Please design the body of an electric cylinder, the length between its two end caps. We need 1,000 a year.

Datum is the front end; the rear end is at 183 mm. Each cap is 54 mm square with 6 mm corners, its top and bottom sunk 1 mm between the corners. Each enters with a spigot 41.96 mm across and 4 mm long, held by four M6 screws on a 38 mm square that reach up to 14.2 mm in.

Inside slides a piston on a 41.95 mm guide band. Two keys, 7.94 mm wide, reach 23.2 mm from the axis, above and below. Air must get past the piston. Switch holders clip over the corners.

One side carries, at mid height, an M6 grease nipple at 98 mm (thread 5.5 mm) and a flush G1/8 vent at 168 mm (head 12 x 2 mm, thread 3.5 mm).

Loads are 6,020 N end to end, 200 N sideways from the band and 120 N on each key. It works in dry halls.

A constant section with keyways, air channels and clip beads suits an extrusion, and 1,000 a year carries the die. I choose 6063-T6, anodised.

A die can't hold a sliding fit, so it leaves 0.35 mm on the bore and keyway faces. One broach then sizes both: 42 mm bore, 8 mm keyways reaching 23.5 mm from the axis. Piston and cap spigots thus share one bore. Lead-ins at both ends let band and keys enter.

Four channels, 5 mm wide, open toward the flat sides and pass the air. They lie above and below mid height, so the side wall stays 5.75 mm thick where nipple and vent need thread. The vent's seat is sunk 2 mm to bring its head flush.

The die also forms the four 5 mm screw cores, tapped M6 to 18 mm deep at each end. The outline is 0.25 mm inside the caps all round, so a small mismatch shows as an even step.

CAD program (build123d, mm):

```python
"""Profile, built along z from its front end; y points up and -x toward the side with nipple and vent."""

from math import cos, hypot, radians, sin, sqrt
from build123d import *

BODY = 54
CORNER_R = 6
FLUTE_DEPTH = 1  # top and bottom are sunk between the beads that sensor holders clip over
FLUTE_BLEND_R = 8
PROFILE_INSET = 0.25
BOLT_SQUARE = 38  # ISO 15552 TG
FRONT_CAP_L = 30
PROFILE_L = 183
LEAD_IN = 0.5
EDGE = 0.3
BORE_D, KEYWAY_W, KEYWAY_TOP = 42, 8, 23.5  # H8, sized together by one broach; the bore guides the piston and centres both caps
SIZING = 0.35  # what the die leaves on each of their faces
CHANNEL_W, CHANNEL_OFFSET, CHANNEL_TOP = 5, 11, 23  # air passes the piston in these
DIE_R = 0.5  # corners of the hollow
M6, M6_CORE = 6, 5  # ISO 15552 RT
PORT_THREAD_L = 18
NIPPLE_AT, VENT_AT = 128, 198  # behind the front cap's front face, which lies FRONT_CAP_L ahead of this part
VENT_THREAD_D = 9.728
VENT_SEAT_D = 12.5
VENT_HEAD_H = 2
PROFILE_HALF = BODY / 2 - PROFILE_INSET
BOLT_PLACES = [(sx * BOLT_SQUARE / 2, sy * BOLT_SQUARE / 2) for sx, sy in ((1, 1), (-1, 1), (-1, -1), (1, -1))]
BASE = (Align.CENTER, Align.CENTER, Align.MIN)


def side_plane(angle, radius, z):
    """A plane that looks outward at that angle round the axis; its x runs along the axis."""
    out = Vector(cos(radians(angle)), sin(radians(angle)))
    return Plane(out * radius + Vector(0, 0, z), x_dir=(0, 0, 1), z_dir=out)


def bead_points(inset=0):
    """One corner of the outline: the end of the flat side, the bead's end, the start of the sunk face."""
    half, r = BODY / 2 - inset, CORNER_R - inset
    centre = Vector(half - r, half - r)
    rise = r + FLUTE_BLEND_R - FLUTE_DEPTH
    run = sqrt((r + FLUTE_BLEND_R) ** 2 - rise**2)
    tangent = centre + Vector(-run, rise).normalized() * r
    return (half, half - r), (tangent.X, tangent.Y), (half - r - run, half - FLUTE_DEPTH)


def body_outline(inset=0):
    side, tangent, flute = bead_points(inset)
    with BuildSketch() as outline:
        with BuildLine():
            Line((side[0], 0), side)
            RadiusArc(side, tangent, -(CORNER_R - inset))
            RadiusArc(tangent, flute, FLUTE_BLEND_R)
            Line(flute, (0, flute[1]))
            mirror(about=Plane.YZ)
            mirror(about=Plane.XZ)
        make_face()
    return outline.sketch


def guideway(stock=0):
    """The bore with its two keyways."""
    with BuildSketch() as way:
        Circle(BORE_D / 2 - stock)
        RectangleRounded(KEYWAY_W - 2 * stock, 2 * (KEYWAY_TOP - stock), DIE_R)
    return way.sketch


def profile_section():
    """The extrusion as it leaves the die."""
    with BuildSketch() as hollow:
        add(guideway(SIZING))
        with GridLocations(0, 2 * CHANNEL_OFFSET, 1, 2):
            SlotOverall(2 * CHANNEL_TOP, CHANNEL_W)
        fillet([v for v in hollow.vertices() if abs(hypot(v.X, v.Y) - BORE_D / 2 + SIZING) < 0.01], DIE_R)
    with BuildSketch() as section:
        add(body_outline(PROFILE_INSET))
        add(hollow.sketch, mode=Mode.SUBTRACT)
        with Locations(*BOLT_PLACES):
            Circle(M6_CORE / 2, mode=Mode.SUBTRACT)
    return section.sketch


with BuildPart() as profile:
    extrude(profile_section(), PROFILE_L)
    extrude(guideway(), PROFILE_L, mode=Mode.SUBTRACT)
    # lead-ins for spigots, band and keys
    for end in (Plane.XY, Plane((0, 0, PROFILE_L), x_dir=(1, 0, 0), z_dir=(0, 0, -1))):
        with Locations(end):
            Cone(BORE_D / 2 + LEAD_IN, BORE_D / 2 - LEAD_IN, 2 * LEAD_IN, align=BASE, mode=Mode.SUBTRACT)
        with BuildSketch(end):
            RectangleRounded(KEYWAY_W + 2 * LEAD_IN, 2 * (KEYWAY_TOP + LEAD_IN), DIE_R + LEAD_IN)
        extrude(amount=LEAD_IN, taper=45, mode=Mode.SUBTRACT)
    with Locations(Plane.YX, Plane.XY.offset(PROFILE_L)):
        with Locations(*BOLT_PLACES):
            CounterSinkHole(M6 / 2, M6 / 2 + EDGE, PORT_THREAD_L, 90)
    with Locations(side_plane(180, PROFILE_HALF, NIPPLE_AT - FRONT_CAP_L)):
        Hole(M6 / 2, BODY / 4)
    with Locations(side_plane(180, PROFILE_HALF, VENT_AT - FRONT_CAP_L)):
        CounterBoreHole(VENT_THREAD_D / 2, VENT_SEAT_D / 2, VENT_HEAD_H, BODY / 4)

result = profile.part
```
